This part closes the underside of a microscope's hollow stand and carries its electrics. Measure from the optical axis, x right, y rear. The stand's foot has 5 mm walls. It is 110 wide from y = −156 to 82, widens to 176 at y = 143 and ends at 206, with M4 holes at (±43, −118), (±43, 30), (±75, 160).

On top go:
- a power supply, M3 at (0, 80.45) and (0, 119.55)
- a circuit board on press-in standoffs, 4.2 mm shanks, at (−25, −76.5), (27, −76.5), (−25, −102.5), (43, −102.5)
- two bezels, M3 at (±42, −90.5) and (±42, −76.5).

Feet, 20 mm across, sit at (±41, −138) and (±72, 187). The microscope weighs 14 kg; a hand adds 20 N. Spilled medium may fall in around (0, −46) and must run out. The incoming earth needs its own M4 screw; a second bonds supply and stand. Yearly need: 1,000.

Everything here mounts on one level, so a flat sheet will do. I laser cut it from DC01 steel, tap it and paint it. Steel also conducts, so it joins the two earth screws. Paint doesn't, so I mask both their threads and a 10 mm circle round each on top; toothed washers under the earth tags grip the bare steel.

The feet hardly bend the sheet. If the stand rocks onto two of them, each takes (14 × 9.81 + 20) / 2 = 79 N. The stand's walls press back at most 11 mm from the middle of each foot, so a strip as wide as the foot sees 79 × 11 / (20 × 3² / 6) = 29 MPa in 3 mm sheet. The 3 mm gives the two M4 earth screws four turns of thread.

The outline stays 2.5 mm inside the stand's face. The edge is hidden, yet laps half of the 5 mm wall. Two 6 mm drains lie at (±15, −46), where spills land. The smallest holes, 3.3 mm for tapping M4, are wider than the sheet is thick, so they cut cleanly.

The model, in build123d:

```python
"""Bottom plate."""

from math import sqrt
from build123d import *

BASE = 6
DECK = 228
HALF = 55
BACK_Y, BACK_Z, BACK_R = 208.5, 64, 740  # the arc of the back
ROWS = [(BASE, -156, 82, 143, 88), (50, -151, 115, 163, 83), (100, -152, 138, 176, 76),  # z, front, crease, ridge, half width
        (150, -160, 151, 181, 68.5), (190, -170, 156, 179, 62.5), (DECK, -182, 159, 174, 56.5)]
DRAINS = [(15, -46), (-15, -46)]
PLATE_T = 3
NOTCH_Y = -83.5
BASE_SCREWS = [(s * x, y) for x, y in ((43, -118), (43, 30), (75, 160)) for s in (1, -1)]
POT = (42, NOTCH_Y)
BOARD_HOLES = [(-67, -19), (-67, 7), (-15, 7), (1, -19)]
SUPPLY_SCREWS = [(0, 100 + s * 39.1 / 2) for s in (-1, 1)]
EARTH = (-30, 170)
BOND = (-30, 150)
BEZEL_SCREWS = [(-7, -13), (7, -13)]
CUT = Mode.SUBTRACT
TOP_END = (Align.CENTER, Align.CENTER, Align.MAX)
UP = (0, 0, 1)


def holes(d, depth, places, head=None, sink=False):
    """Holes that go down from each place; head: a counterbore's size and depth; sink: for a countersunk screw."""
    with Locations(*places):
        Cylinder(d / 2, depth, align=TOP_END, mode=CUT)
        if head:
            Cylinder(head[0] / 2, head[1], align=TOP_END, mode=CUT)
        if sink:
            Cone(d / 2, sink / 2, (sink - d) / 2, align=TOP_END, mode=CUT)


def back_y(z):
    return BACK_Y - BACK_R + sqrt(BACK_R ** 2 - (z - BACK_Z) ** 2)


def footprint(row, inset=0, rear=0):
    z, front, crease, ridge, wide = row
    right = [(HALF - inset, front + inset), (HALF - inset, crease + inset / 4), (wide - inset, min(ridge + inset / 4, back_y(z) - rear - 12)), (wide - inset - 0.7, back_y(z) - 0.5 - max(inset, rear))]
    with BuildSketch() as s:
        Polygon((0, front + inset - 1.5), *right, (0, right[3][1] + 1.7), *[(-x, y) for x, y in right[::-1]], align=None)
        for corner, r in ((right[0], 9), (right[2], 14), (right[3], 7)):
            fillet([v for v in s.vertices() if (Vector(abs(v.X), v.Y) - Vector(corner)).length < 0.01], r)
        fillet([v for v in s.vertices() if abs(v.X) < 1], 200)
    return s.sketch.face()


with BuildPart() as p:
    extrude(footprint(ROWS[0], 2.5), PLATE_T, dir=UP)
    holes(4.5, 4, [Pos(x, y, PLATE_T) for x, y in BASE_SCREWS])
    holes(6, 4, [Pos(x, y, PLATE_T) for x, y in DRAINS])
    holes(3.4, 4, [Pos(x, y, PLATE_T) for x, y in SUPPLY_SCREWS + [(s * (HALF + v), NOTCH_Y + u) for u, v in BEZEL_SCREWS for s in (1, -1)]])
    holes(4.2, 4, [Pos(POT[0] + x, POT[1] + y, PLATE_T) for x, y in BOARD_HOLES])
    holes(4, 4, [Pos(x, y, PLATE_T) for x, y in (EARTH, BOND)])

result = p.part
```
